A quadcopter about 520 mm tall lands on two parallel skids 496 mm apart. Design the long member of one skid.

- It passes through a tee at its middle, bored 10.2 mm and 42 mm long, and is bonded there. One M2.5 screw crosses the tee's centre, square to the skid.
- At each end it carries an 80 mm foam sleeve between two 3 mm rubber rings, all bored 9.7 mm and pushed on by hand.
- The aircraft should stand about as steadily fore and aft as it does sideways.
- In a drop, 130 N may land on the middle of one sleeve. The skid must spring back straight.
- Used outdoors on grass, gravel and tarmac.
- The maker needs 200 a year, and has no means of cutting carbon fibre.

Length is the real choice here. For equal steadiness the skid should be about as long as the track is wide, so I make it 480 mm.

The load then sits 43 mm from the end, which is 176 mm from the tee's mouth. With a 10 mm tube and a 1 mm wall, 130 N x 176 mm gives 395 MPa. 6061-T6 would stay bent at about 240 MPa; drawn 7075-T6, at about 460, springs back. A 600 mm skid would reach 530 MPa and bend even in 7075.

The outside stays at 10 mm along the whole length. It slides into the tee with 0.1 mm all round for adhesive, and stretches the soft sleeves and rings by 0.3 mm so that they grip.

The tube is sawn, drilled and anodised. Its only hole, 2.7 mm for the cross screw, is at the middle, inside the tee and away from the highest stress.

The model, in CadQuery:

```python
"""Skid tube."""

import cadquery as cq

CLEAR = {1.6: 1.8, 2: 2.2, 2.5: 2.7, 3: 3.2}  # ISO 273 clearance holes: medium for M1.6, fine for the rest
SKID_D = 10
SKID_WALL = 1
SKID_L = 480
SKID_HOLE = CLEAR[2.5]


tube = (
    cq.Workplane("XZ")
    .workplane(offset=-SKID_L / 2)
    .circle(SKID_D / 2)
    .circle(SKID_D / 2 - SKID_WALL)
    .extrude(SKID_L)
)
tube = tube.cut(
    cq.Workplane("YZ").circle(SKID_HOLE / 2).extrude(SKID_D, both=True)  # the tee's cross screw
)

result = tube
```
